This is the lid of a palm-sized quadcopter's body. Heights are from the floor, x and y from the rotors' middle, nose −y, mm.

- It meets the lower shell at z 18. Screws, 1.4 mm, come up at x ±14.3, y −11 and 18.2; the rear pair also clamps a board whose top is z 18.
- At x ±23.7, y ±29.1, 3.0 posts rise to z 18.8 and take a 1.4 screw from above. An arm turns on each, top z 17.95. Its dog, radius 2.35–3.75, reaches z 20.05 and must be stopped when the arm stands 36° from abeam; motor stall gives 3.3 mN m, a crash more.
- From there the front arms fold back 130° and the rear ones forward 134°, to the body's waist. Their motor pods, 9.4 across, top z 24.3, then stand at x ±22.2, y −7.9 and x ±20.7, y 8.0, and need room beside the lid.
- A power button, 6 across, sits at y −3.9 and is fixed at y 6.5, its leaf's top at z 25.5.
- Camera ridges at x ±3, y −33 need holding at z 19.2.
- Headlight lenses, top z 21.9, stand at x ±13.15, y −38.7.
- Sleeves on the motors' leads, 1.8 across and 2 long, lie at z 19.3 in forks of the lower shell, open at the top: along y at x ±15, y −22.9, and along x at x ±5.6, y 23.4. The lid must shut the forks.

Propellers sweep over the shoulders above z 26. We need 200,000 a year.

Everything this lid holds lies below it, so bosses, ribs and pins all hang from the deck along one draw. It is injection moulded in ABS, with a 1.1 mm deck and no slide.

At each pivot a lug covers the arm. The post enters a 3.15 mm socket, 0.8 mm deep, which locates the shell. The screw head sits in a 3.0 mm recess and clamps a 0.9 mm web onto the post, so the arm is not pinched. The lug is cored round a 4.4 mm boss to give the dog room, and a wall from that boss to the lug's side stops it.

Front screw bosses reach down to z 17.2 and rear ones to z 18, where they clamp the board. A rib holds the camera's ridges. The crest stays at about z 27.6, and the shoulders slope down from it to pass under the propellers.

The model, in FreeCAD:

```python
"""Upper shell."""

import math
import FreeCAD as App
import Part
from FreeCAD import Vector

PIVOT_X, PIVOT_Y = 23.7, 29.1
ARM_ANGLE = 36
WALL, DECK_WALL, CASE_WALL, DRAFT, RIB_DRAFT = 1.0, 1.1, 1.1, 1, 0.5
SPLIT_Z = 18  # the shells meet level with the underside of the upper lugs
NOSE_Y, TAIL_Y, WAIST_X = -42.7, 36.9, 15.6
FORE = [(0, NOSE_Y, 80), (9.8, -42, 1.4), (16.5, -35.4, 1.8), (17.9, -30, 8), (18.3, -21, 40), (18.3, -10.2, 0)]
PANEL = [(13.9, -4.9, 1.4), (9.6, 25.2, 2.5), (0, 26.9, 30)]
HIP = [(11.3, 9, 0), (18.1, 15.8, 1.3), (14.7, 31.5, 1.4), (9.4, TAIL_Y, 1.4)]
RIDGE_CROWN, DECK_CROWN = (3, 27.6, 400), (10, 27.15, 300)  # y and z of the arch's top, its radius
RIDGE_X, SHOULDER_SLOPE, SHOULDER_R = 10.8, 0.43, 1.2
DECK_EDGE, DECK_BANK = [(8.9, -46), (9.6, -35), (9.6, -9), (7.7, 29)], 0.6  # foot of the ridges in plan; their lean
BROW_Z, BROW_ANGLE = 22.8, 30  # the facet over each headlight
LEDGE_Z, LEDGE_SLOPE = 20, 0.37
RIM_Z, RIM_SLOPE, RIM_CHAMFER, BLEND_R = 28.2, 0.22, 0.5, 0.4  # the tail rim's two slopes meet at this height
TROUGH, TROUGH_Z, TROUGH_DRAFT = [(13.5, 5, 0), (12.8, 29, 0.5), (8.3, 33.2, 0.5)], 23.6, 8
TAIL_NOTCH_X, TAIL_NOTCH_Z, TAIL_NOTCH_LEAN = 7.3, 25.3, 45
RIM_WALL, RIM_CORE_Y = 0.9, (24.5, 31.2)  # the rim is hollow, except between these, where it is narrow
SEAM_WIDTH, SEAM_DEPTH = 0.5, 0.3
FRONT_SEAM, FRONT_SEAM_Z = [(0, -35.9), (10.7, -35.3), (19, -31)], 19.4
REAR_SEAM, REAR_SEAM_Z = [(0, -9), (11.7, -9.2), (15, -4.6)], 25.2
BUTTON_Y, BUTTON_R, BUTTON_SLIT, BUTTON_NECK = -3.9, 3.0, 0.6, 3.4
LEAF_Z, LEAF_T, LEAF_PIN_Y, LEAF_PIN_D, LEAF_EYE_D = 25.5, 1, 6.5, 1.6, 4
LUG_R, LUG_ROOT, LUG_FLARE, LUG_TOP, LUG_CHAMFER, LUG_TAPER = 5.05, 13, 3.5, 21.2, 1.0, 12
POST_D = 3.0
POST_SPIGOT = 0.8
LUG_BOSS_D = 4.4
LUG_WALL = 0.9
PLAY = 0.1
LEAD_IN = 0.3
DOG_R = (2.35, 3.75, 3.55)
DOG_LEAN = 8
PILOT_D, CLEAR_D, RECESS_D, BOSS_D, SCREW_LENGTH = 1.1, 1.6, 3.0, 3.2, 5
PIVOT_SCREW_Z = POST_SPIGOT + SPLIT_Z + LUG_WALL
SCREW_X = 14.3
SHELL_SCREW_Y = (-11, 18.2)
ARM_TOP = SPLIT_Z - 0.05
FRONT_FORK, REAR_FORK, FORK_Z = (15, -22.9, 90), (5.6, 23.4, 0), 19.3  # x, y and heading of the sleeve that relieves each motor's leads
SLEEVE_D = 1.8
SLEEVE_LENGTH = 2
LENS_WIDTH, LENS_Z, LENS_T, LENS_CORNER, LENS_TAPER = 7.3, (16.8, 21.9), 1.2, 1.0, 20
LED_FLANGE_D = 3.8
LAMP_Z = SPLIT_Z + LED_FLANGE_D / 2 + 0.05
HOOK_X = 3
CAMERA_RIB_Y = -33
BOARD_T, BOARD_Z = 0.8, 17.2
BOARD_TOP = BOARD_Z + BOARD_T
ACROSS, ALONG, UP = Vector(1, 0, 0), Vector(0, 1, 0), Vector(0, 0, 1)


def tan(degrees):
    return math.tan(math.radians(degrees))


def both_sides(half):
    """The whole outline of a half plan."""
    return [*half, *[(-p[0], *p[1:]) for p in reversed(half) if p[0]]]


def directions(points, k):
    """The ways into and out of a corner."""
    before = (points[k] - points[k - 1]).normalize()
    after = (points[(k + 1) % len(points)] - points[k]).normalize()
    return before, after


def shrunk(outline, inset, least=0.4):
    """An anticlockwise outline of x, y and corner radius, moved inward."""
    points, moved_in = [Vector(x, y, 0) for x, y, _ in outline], []
    for k, (_, _, radius) in enumerate(outline):
        before, after = directions(points, k)
        corner = points[k] + UP.cross(before + after) * (inset / (1 + before.dot(after)))
        if radius:
            radius = max(radius - math.copysign(1, before.cross(after).z) * inset, least)
        moved_in.append((corner.x, corner.y, radius))
    return moved_in


def plan(outline, z):
    """A level wire round an outline of x, y and corner radius."""
    points, bends = [Vector(x, y, z) for x, y, _ in outline], []
    for k, (_, _, radius) in enumerate(outline):
        corner = points[k]
        if not radius:
            bends.append((corner, None, corner))
            continue
        before, after = directions(points, k)
        total, turn = (before + after).Length, after - before
        reach = radius * turn.Length / total
        middle = corner + turn.normalize() * (radius * (2 / total - 1))
        bends.append((corner - before * reach, middle, corner + after * reach))
    edges = []
    for k, (start, middle, end) in enumerate(bends):
        edges.append(Part.LineSegment(bends[k - 1][2], start).toShape())
        if middle is not None:
            edges.append(Part.Arc(start, middle, end).toShape())
    return Part.Wire(edges)


def oblong(x0, x1, y0, y1):
    return [(x0, y0, 0), (x1, y0, 0), (x1, y1, 0), (x0, y1, 0)]


def polygon(points):
    points = [Vector(*p) for p in points]
    return Part.makePolygon(points + points[:1])


def drafted(outline, z, height, angle=DRAFT):
    """A level outline drawn up by height; it narrows by the angle as it goes."""
    top = shrunk(outline, height * tan(angle), 0)
    return Part.makeLoft([plan(outline, z), plan(top, z + height)], True, True)


def is_straight(edge):
    ends = [v.Point for v in edge.Vertexes]
    return abs(edge.Length - (ends[-1] - ends[0]).Length) < 1e-6


def flat_walled(solid):
    """A lofted solid with true planes for its straight walls, so that its edges chamfer evenly."""
    faces = []
    for face in solid.Faces:
        if all(is_straight(e) for e in face.Edges):
            face = Part.Face(polygon([v.Point for v in face.OuterWire.OrderedVertexes]))
        faces.append(face)
    skin = Part.makeCompound(faces)
    skin.sewShape()
    return Part.makeSolid(skin)


def rib(x0, x1, y0, y1, tip, root):
    """A rib of that plan at its tip, which thickens toward its root."""
    return drafted(oblong(x0, x1, y0, y1), tip, root - tip, -RIB_DRAFT)


def boss(d, tip, root):
    """A round boss or core on the z axis, d across at its tip."""
    height = abs(root - tip)
    return Part.makeCone(d / 2, d / 2 + height * tan(RIB_DRAFT), height, Vector(0, 0, tip), Vector(0, 0, root - tip))


def pin(d, z0, z1):
    return Part.makeCylinder(d / 2, z1 - z0, Vector(0, 0, z0))


def pilot(mouth, way, depth=SCREW_LENGTH + 0.5):
    """The cored hole in which a screw forms its thread; way is 1 if it leads up."""
    return boss(PILOT_D - 0.05, mouth + way * depth, mouth)


def funnel(d, mouth, way, size=LEAD_IN):
    """The lead-in of a hole d across on the z axis; way is 1 if the hole leads up."""
    return Part.makeCone(d / 2 + size, d / 2 - 0.1, size + 0.1, Vector(0, 0, mouth), Vector(0, 0, way))


def at(x, y, angle=0):
    return App.Placement(Vector(x, y, 0), App.Rotation(UP, angle))


def moved(shape, place):
    return shape.transformed(place.toMatrix())


def above(place, sink=0.0):
    """All that lies over the xy plane of a place, sunk by that much."""
    return moved(Part.makeBox(100, 100, 100, Vector(-50, -50, -sink)), place)


def nearest(shape, point):
    """The edge nearest to a point."""
    vertex = Part.Vertex(Vector(*point))
    return min(shape.Edges, key=lambda e: e.distToShape(vertex)[0])


def pair(shape, x, y, angle=0):
    """A feature drawn about the origin, at its place on the left side, and its mirror image."""
    image = shape.mirror(Vector(0, 0, 0), ACROSS)
    return [moved(shape, at(x, y, angle)), moved(image, at(-x, y, -angle))]


def corners(shape, angle=ARM_ANGLE):
    """A feature drawn about one pivot, at the rear left, rear right, front left and front right."""
    image = shape.mirror(Vector(0, 0, 0), ALONG)
    return pair(shape, PIVOT_X, PIVOT_Y, angle) + pair(image, PIVOT_X, -PIVOT_Y, -angle)


def spots(x, ys):
    return [(side * x, y) for y in ys for side in (1, -1)]


def crowned(section, crown):
    """A section of x and height, swept along the arch of the back."""
    y, z, radius = crown
    centre = Vector(0, y, z - radius)
    face = Part.Face(polygon([(x, y, z + h) for x, h in section]))
    face.rotate(centre, ACROSS, -6)
    return face.revolve(centre, ACROSS, 18)


def deck_height(y):
    top_y, top_z, radius = DECK_CROWN
    return top_z - (y - top_y) ** 2 / (2 * radius)


def gable(top, slope):
    """All that lies under a roof along y."""
    section = [(-20, 0), (20, 0), (20, top - 20 * slope), (0, top), (-20, top - 20 * slope)]
    return Part.Face(polygon([(x, -50, z) for x, z in section])).extrude(Vector(0, 100, 0))


def lamp_place(side=1):
    """The middle of a headlight's facet: x along the wall, y into the body."""
    (ax, ay, _), (bx, by, _) = FORE[1], FORE[2]
    return at(side * (ax + bx) / 2, (ay + by) / 2, side * math.degrees(math.atan2(by - ay, bx - ax)))


def lug_plan(inset=0.0):
    """The lug's flared sides, which would meet far beyond its round end."""
    apex = (LUG_R - inset) / math.sin(math.radians(LUG_FLARE))
    root = (apex + LUG_ROOT) * tan(LUG_FLARE)
    return [(apex, 0, LUG_R - inset), (-LUG_ROOT, root, 0), (-LUG_ROOT, -root, 0)]


def hull_outline():
    (x0, y0, _), (x1, y1, _), (x2, y2, _) = FORE[-1], PANEL[0], HIP[0]
    waist = [(WAIST_X, y0 + (y1 - y0) * (x0 - WAIST_X) / (x0 - x1), 0), (WAIST_X, y2 + WAIST_X - x2, 0)]
    return both_sides(FORE + waist + HIP[1:])


def deck(inset=0.0, sink=0.0):
    """Nose, shoulders and top panel; inset and sunk, the room under them."""
    wide, drop = 20, sink * math.hypot(1, SHOULDER_SLOPE)
    ridge, eave = RIDGE_X - (drop - sink) / SHOULDER_SLOPE, -drop - (wide - RIDGE_X) * SHOULDER_SLOPE
    body = drafted(shrunk(both_sides(FORE + PANEL), inset), SPLIT_Z, 12)
    body = body.common(crowned(both_sides([(wide, -14), (wide, eave), (ridge, -sink)]), RIDGE_CROWN))
    if not inset:
        body = body.makeFillet(SHOULDER_R, [nearest(body, (x, -16, 24)) for x in (FORE[-1][0], -FORE[-1][0])])
    # the deck lies sunk between two ridges
    banks = [polygon(both_sides([(x + 0.6 * sink + h * DECK_BANK, y, deck_height(y) + h) for h in (-2, 4)])) for x, y in DECK_EDGE]
    body = body.cut(crowned(both_sides([(wide, -sink), (wide, 8)]), DECK_CROWN).common(Part.makeLoft(banks, True, True)))
    for side in (1, -1):
        brow = App.Placement(Vector(0, 0, BROW_Z), App.Rotation(ACROSS, BROW_ANGLE))
        body = body.cut(above(lamp_place(side) * brow, sink))
    if not inset:  # the nose, the ridges' crests and the panel's sides are blended
        near = [(0, NOSE_Y, BROW_Z), *[(x, y, RIDGE_CROWN[1]) for x, y in spots(RIDGE_X - 1, [-21]) + spots(RIDGE_X + 2, [5])]]
        body = body.makeFillet(BLEND_R, [nearest(body, point) for point in near])
    return body


def ledge(inset=0.0):
    """The low step along the waist, where the folded pods lie."""
    step = drafted(shrunk(both_sides([(WAIST_X, -12, 0), (WAIST_X, 18, 0)]), inset), SPLIT_Z, 9)
    return step.common(gable(LEDGE_Z + WAIST_X * LEDGE_SLOPE - inset * math.hypot(1, LEDGE_SLOPE), LEDGE_SLOPE))


def upper_skin():
    back, seam_bed = deck(), deck(SEAM_DEPTH, SEAM_DEPTH)
    for line, z in ((FRONT_SEAM, FRONT_SEAM_Z), (REAR_SEAM, REAR_SEAM_Z)):  # panel lines
        across = [(-x, y) for x, y in line[:0:-1]] + line
        strip = [(x, y - SEAM_WIDTH / 2, 0) for x, y in across] + [(x, y + SEAM_WIDTH / 2, 0) for x, y in across[::-1]]
        back = back.cut(drafted(strip, z, 9, -RIB_DRAFT).cut(seam_bed))
    skin = flat_walled(drafted(both_sides(HIP), SPLIT_Z, 12))  # hips and tail, with the rim round their trough
    skin = skin.common(gable(RIM_Z, RIM_SLOPE))
    skin = skin.makeChamfer(RIM_CHAMFER, [e for e in skin.Edges if e.BoundBox.ZMin > SPLIT_Z + 1 and e.CenterOfMass.y > HIP[0][1] + 1 and abs(e.CenterOfMass.x) > 1])
    skin = skin.cut(drafted(both_sides(TROUGH), TROUGH_Z, 5, -TROUGH_DRAFT))
    skin = skin.cut(drafted(oblong(-TAIL_NOTCH_X, TAIL_NOTCH_X, 30, 40), TAIL_NOTCH_Z, 3, -TAIL_NOTCH_LEAN))
    step = ledge()
    step = step.makeFillet(BLEND_R, [nearest(step, (x, 0, LEDGE_Z)) for x in (WAIST_X, -WAIST_X)])
    skin = skin.fuse(step).removeSplitter()
    skin = skin.fuse(back).removeSplitter()
    front, rear = (drafted(lug_plan(), SPLIT_Z, LUG_TOP - SPLIT_Z, angle) for angle in (DRAFT, LUG_TAPER))
    front = front.makeChamfer(LUG_CHAMFER, [e for e in front.Edges if e.CenterOfMass.z > LUG_TOP - 0.01])
    rear = rear.makeFillet(BLEND_R, [e for e in rear.Edges if e.CenterOfMass.z > LUG_TOP - 0.01])
    return skin.fuse(corners(front)[2:] + corners(rear)[:2]).removeSplitter()


def upper_room():
    room = drafted(shrunk(both_sides(HIP), WALL), SPLIT_Z, 12)
    room = room.common(gable(RIM_Z - DECK_WALL, RIM_SLOPE))
    # the trough's floor and walls, and the rim where it is too narrow to core
    floor = TROUGH_Z - WALL
    solid = drafted(shrunk(both_sides(TROUGH), -RIM_WALL), floor, 7, -TROUGH_DRAFT)
    solid = solid.fuse([
        drafted(oblong(-TAIL_NOTCH_X - 0.4, TAIL_NOTCH_X + 0.4, 30, 40), TAIL_NOTCH_Z - WALL, 4, -TAIL_NOTCH_LEAN),
        rib(-20, 20, *RIM_CORE_Y, floor, RIM_Z),
        rib(-20, 20, 0, HIP[1][1] - 1.5, floor, RIM_Z),
        *[moved(boss(BOSS_D - 0.1, floor, RIM_Z), at(x, y)) for x, y in spots(SCREW_X, SHELL_SCREW_Y[1:])],
    ]).removeSplitter()
    room = room.cut(solid)
    room = room.fuse(deck(WALL, DECK_WALL)).removeSplitter()
    return room.fuse(ledge(WALL)).removeSplitter()


def lens_outline(z, wider=0.0, taller=0.0):
    half, (low, high) = LENS_WIDTH / 2 + wider, (LENS_Z[0] - LAMP_Z - taller, LENS_Z[1] - LAMP_Z + taller)
    outline = both_sides([(half - LENS_CORNER, low), (half + 0.1, low + LENS_CORNER), (half, high - LENS_CORNER), (half - LENS_CORNER, high)])
    return polygon([(x, y, z) for x, y in outline])


def lens_form(grow=0.0):
    """A headlight lens along +z from its face: wider at the back, so that it can't fall out of its window."""
    return Part.makeLoft([lens_outline(z, grow + z * tan(LENS_TAPER), grow) for z in (-6 * grow, LENS_T + grow)], True, True)


def lamp_axis(side):
    """A headlight's face: z into the body, y up."""
    turn = App.Rotation(ACROSS, 90) * App.Rotation(ALONG, 180)
    return lamp_place(side) * App.Placement(Vector(0, 0.03, LAMP_Z), turn)


def lens_windows(grow=PLAY):
    return [moved(lens_form(grow), lamp_axis(side)) for side in (1, -1)]


def button_hole():
    """A ring shows round the cap, except behind it."""
    base = Vector(0, BUTTON_Y, deck_height(BUTTON_Y) - 2)
    hole = Part.makeCylinder(BUTTON_R + BUTTON_SLIT, 3, base)
    hole = hole.cut(Part.makeBox(BUTTON_NECK, 5, 3, base - Vector(BUTTON_NECK / 2, 0, 0)))
    return hole.fuse(Part.makeCylinder(BUTTON_R + 2.5 * PLAY, 3, base)).removeSplitter()


def stop_face():
    """Where the dog of the open arm meets the upper lug, behind the pivot. Its lean leads the shell in."""
    return App.Placement(Vector(0, 0, ARM_TOP), App.Rotation(ACROSS, -90 - DOG_LEAN))


roof, (front_y, rear_y) = RIDGE_CROWN[1], SHELL_SCREW_Y

# all that hangs from the deck
hanging = [moved(s, at(0, LEAF_PIN_Y)) for s in (  # seat and pin for the button's leaf
    boss(LEAF_EYE_D - 0.6, LEAF_Z, roof), pin(LEAF_PIN_D, LEAF_Z - LEAF_T - 0.5, LEAF_Z))]
hanging += pair(boss(BOSS_D, BOARD_Z, roof), SCREW_X, front_y, 180)
hanging.append(rib(-HOOK_X - 0.6, HOOK_X + 0.6, CAMERA_RIB_Y - 0.55, CAMERA_RIB_Y + 0.55, SPLIT_Z + CASE_WALL + 0.1, roof))  # holds the camera down
for x, y, heading in (FRONT_FORK, REAR_FORK):  # these shut the forks over the sleeves
    hanging += pair(rib(-SLEEVE_LENGTH / 2, SLEEVE_LENGTH / 2, -0.55, 0.55, FORK_Z + SLEEVE_D / 2 + 2 * PLAY, roof), x, y, heading)
fittings = hanging[0].fuse(hanging[1:]).removeSplitter()
fittings = fittings.common(deck(WALL / 2, DECK_WALL / 2).fuse(Part.makeBox(60, 100, 10, Vector(-30, -50, SPLIT_Z - 9))))

# a wall from the boss to the lug's side takes the dog's thrust end on
stop = rib(-DOG_R[1] - 0.05, -LUG_BOSS_D / 2 + 0.15, -LUG_R - 1, 1, SPLIT_Z - 1, LUG_TOP)
stop = stop.cut(above(stop_face(), 0.01))

# the lugs are hollow round their bosses
core = drafted(lug_plan(LUG_WALL), SPLIT_Z, LUG_TOP - WALL - SPLIT_Z, LUG_TAPER)
core = core.cut([boss(LUG_BOSS_D, SPLIT_Z - 1, LUG_TOP), stop])
hull = drafted(hull_outline(), SPLIT_Z, 4, -DRAFT)
coring = [c.cut(hull) for c in corners(core)]

shell = upper_skin().cut(upper_room())
shell = shell.cut(coring)
shell = shell.fuse(fittings).removeSplitter()
shell = shell.fuse(pair(boss(BOSS_D, BOARD_TOP, TROUGH_Z - WALL / 2), SCREW_X, rear_y, 180)).removeSplitter()
shell = shell.cut([button_hole(), *lens_windows()])
for y, mouth, depth in ((front_y, BOARD_Z, 7), (rear_y, BOARD_TOP, 5.6)):  # cored up to the roof
    for spot in spots(SCREW_X, [y]):
        shell = shell.cut([moved(s, at(*spot)) for s in (pilot(mouth, 1, depth), funnel(PILOT_D, mouth, 1))])
for spot in spots(PIVOT_X, (PIVOT_Y, -PIVOT_Y)):
    shell = shell.cut([moved(s, at(*spot)) for s in (
        pin(CLEAR_D, SPLIT_Z, LUG_TOP),
        pin(RECESS_D, PIVOT_SCREW_Z, LUG_TOP + 1),
        pin(POST_D + 1.5 * PLAY, SPLIT_Z, SPLIT_Z + POST_SPIGOT),
        funnel(POST_D + PLAY, SPLIT_Z, 1, 0.2),
    )])

result = shell.removeSplitter()
Part.show(result)
```
